A servo motor's power lead leaves through the flat top of its housing, under a sealed hood. Datum: hood's foot z=0, 0.9 above the flat; x=0 at the cable slot, +x toward the shaft end, mm.
- Flat 37 wide, ending at x=−4; slot 12 across, 3.8 long.
- Two M2.5 screws at (0, ±9.5) in steel sleeves, Ø4, from the flat to z=6.2. The housing has no threads further forward.
- The gasket under the foot pushes up with about 80 N, ahead of the screws.
- Lead Ø7 with four Ø1.6 cores, leaving forward. A hexagonal ferrule, 8 across flats and 4.5 long, is crimped on its jacket.
- A rubber sleeve, Ø8.4 and 5 deep, seals the lead.
- 175 N pull and 540 N mm twist on the lead.
- Top within z=14; water jets; 50,000 a year.

The hood has to turn the cores from the slot into a forward lead, and hold that lead. It is moulded in glass-filled PBT with walls of 1.6 for the most part. The cheeks thicken to 3.3 at the foot, the roof thins to 1.1 where it slopes at the front, and the drilled nose has 0.7 left at its tip.

Inside, the room narrows to two cheeks just over 8 apart. They hold the ferrule's flats against twist. The front wall has only a 7.2 way for the jacket, so the ferrule cannot follow a pull.

The nose, Ø10, rises at 15° and lifts the lead off the housing. Its 8.2 bore squeezes the rubber sleeve. The slide that forms the nose's underside and hole draws level, so the moulding has a smaller level hole and the rising bore is drilled afterwards.

With both screws near the rear, the gasket would tip the front upward. Two heels, 0.9 high, stand on the housing behind the screws and give them a lever against that. The front edge still gets the least squeeze.

The ears are 6.2 high to match the sleeves, which carry the screws' preload past the plastic.

The part in FreeCAD (millimetres):

```python
"""Power outlet."""

import math
import FreeCAD as App
import Part
from FreeCAD import Vector

PRESS = 0.03
DRAFT_OUT = 1.5
GASKET_GAP = 0.9
EAR_SLEEVE = (4, 2.7)
HOOD_BACK = 3.7
HOOD_FRONT = 17
HOOD_H = 10.7
HOOD_BASE_W, HOOD_TOP_W, HOOD_LEAN, HOOD_WALL = 15, 10.6, 5, 1.6
BROW_FROM, BROW_SLOPE = 10, 10
EAR_W, EAR_R, EAR_H, EAR_SPAN = 26, 2, 6.2, 19
HEEL, HEEL_Y = (1.4, 3.8), 9.7  # pads behind the screws, against the gasket's push ahead of them
NOSE_D = 10
NOSE_L = 5
NOSE_HEIGHT = 5.1
NOSE_RISE = 15
NOSE_BORE = 8.2
NOSE_WAY, NOSE_CORE_D, CHEEK_FROM = 7.2, 4.6, 9.5
POWER_FERRULE = (8, 6.2, 4.5)
FERRULE_PLAY = 0.1
EARS = [(0, side * EAR_SPAN / 2) for side in (-1, 1)]
NOSE_ROOT = Vector(HOOD_FRONT - NOSE_HEIGHT * math.tan(math.radians(NOSE_RISE)), 0, NOSE_HEIGHT)
NOSE_DIR = Vector(math.cos(math.radians(NOSE_RISE)), 0, math.sin(math.radians(NOSE_RISE)))
NOSE_CORE = NOSE_ROOT + Vector(-2 * HOOD_WALL, 0, 0.5)


def keep_side(shape, point, direction):
    """The part of a shape that lies ahead of the plane through point, square to direction."""
    return shape.common(Part.makeCylinder(100, 100, point, direction))


def hood_body(inset, base=HOOD_BASE_W, top=HOOD_TOP_W, back=HOOD_BACK):
    """A hood with leaning sides and a front square to the lead, drawn in by inset all round."""
    front = HOOD_FRONT - inset / math.cos(math.radians(NOSE_RISE))
    sections = []
    for z in (0, HOOD_H - inset):
        start = inset - back + z * math.tan(math.radians(HOOD_LEAN))
        end = front - z * math.tan(math.radians(NOSE_RISE))
        y = (base - 2 * inset - (base - top) * z / HOOD_H) / 2
        sections.append(Part.makePolygon([
            Vector(start, -y, z), Vector(end, -y, z), Vector(end, y, z), Vector(start, y, z), Vector(start, -y, z),
        ]))
    return Part.makeLoft(sections, True, True)


def hood_room():
    """The room in the hood; it narrows to two cheeks, which hold the ferrule by its flats"""
    cheeks = POWER_FERRULE[0] + 2 * HOOD_WALL
    room = keep_side(hood_body(HOOD_WALL), Vector(CHEEK_FROM, 0, 0),
                     Vector(-1, 0, -math.tan(math.radians(HOOD_LEAN))))
    room = room.makeFillet(0.5, [e for e in room.Edges
                                 if e.CenterOfMass.z > 0.1 and e.CenterOfMass.x < CHEEK_FROM / 2])
    room = room.fuse(hood_body(HOOD_WALL, cheeks + 3 * FERRULE_PLAY, cheeks - FERRULE_PLAY / 2, -CHEEK_FROM / 2))
    return room.removeSplitter()


def ear_outline(inset, z):
    """The rounded outline of the ears at height z, drawn in by inset."""
    x, y = HOOD_BACK - EAR_R, EAR_W / 2 - EAR_R
    arcs = [
        Part.makeCircle(EAR_R - inset, Vector(cx, cy, z), Vector(0, 0, 1), angle, angle + 90)
        for cx, cy, angle in ((x, y, 0), (-x, y, 90), (-x, -y, 180), (x, -y, 270))
    ]
    edges = []
    for i, arc in enumerate(arcs):
        following = arcs[(i + 1) % 4]
        edges.append(arc)
        edges.append(Part.LineSegment(arc.valueAt(arc.LastParameter),
                                      following.valueAt(following.FirstParameter)).toShape())
    return Part.Wire(edges)


def outlet_moulding():
    """The power outlet as moulded, with a level core hole in its nose."""
    moulding = keep_side(hood_body(0), Vector(BROW_FROM, 0, HOOD_H),
                         Vector(-math.tan(math.radians(BROW_SLOPE)), 0, -1))
    moulding = moulding.makeFillet(0.6, [e for e in moulding.Edges if e.CenterOfMass.z > 0.1])
    ears = Part.makeLoft([ear_outline(0, 0), ear_outline(EAR_H * math.tan(math.radians(DRAFT_OUT)), EAR_H)],
                         True, True)
    moulding = moulding.fuse(ears).removeSplitter()
    nose = Part.makeCone(NOSE_D / 2, NOSE_D / 2 - 0.2, NOSE_L + HOOD_WALL,
                         NOSE_ROOT - NOSE_DIR * HOOD_WALL, NOSE_DIR)
    moulding = moulding.fuse(nose).removeSplitter()
    moulding = keep_side(moulding, Vector(0, 0, 0), Vector(0, 0, 1))
    moulding = moulding.cut(hood_room())
    moulding = moulding.cut(Part.makeCone(NOSE_CORE_D / 2, NOSE_CORE_D / 2 + 0.2, 2 * NOSE_L,
                                          NOSE_CORE, Vector(1, 0, 0)))
    for side in (-1, 1):
        corner = Vector(0.1 - HOOD_BACK, side * HEEL_Y - HEEL[1] / 2, -GASKET_GAP)
        moulding = moulding.fuse(Part.makeBox(HEEL[0], HEEL[1], GASKET_GAP, corner))
    for x, y in EARS:
        moulding = moulding.cut(Part.makeCylinder((EAR_SLEEVE[0] - PRESS) / 2, 3 * EAR_H, Vector(x, y, -EAR_H)))
    return moulding.removeSplitter()


outlet = outlet_moulding()
# seat for the sleeve, and way for the lead
outlet = outlet.cut(Part.makeCylinder(NOSE_BORE / 2, NOSE_L, NOSE_ROOT, NOSE_DIR))
outlet = outlet.cut(Part.makeCone(NOSE_WAY / 2, NOSE_BORE / 2, 0.3, NOSE_ROOT - NOSE_DIR * 0.3, NOSE_DIR))
outlet = outlet.cut(Part.makeCylinder(NOSE_WAY / 2, 2 * HOOD_WALL, NOSE_ROOT - NOSE_DIR * (2 * HOOD_WALL), NOSE_DIR))

result = outlet.removeSplitter()
Part.show(result)
```
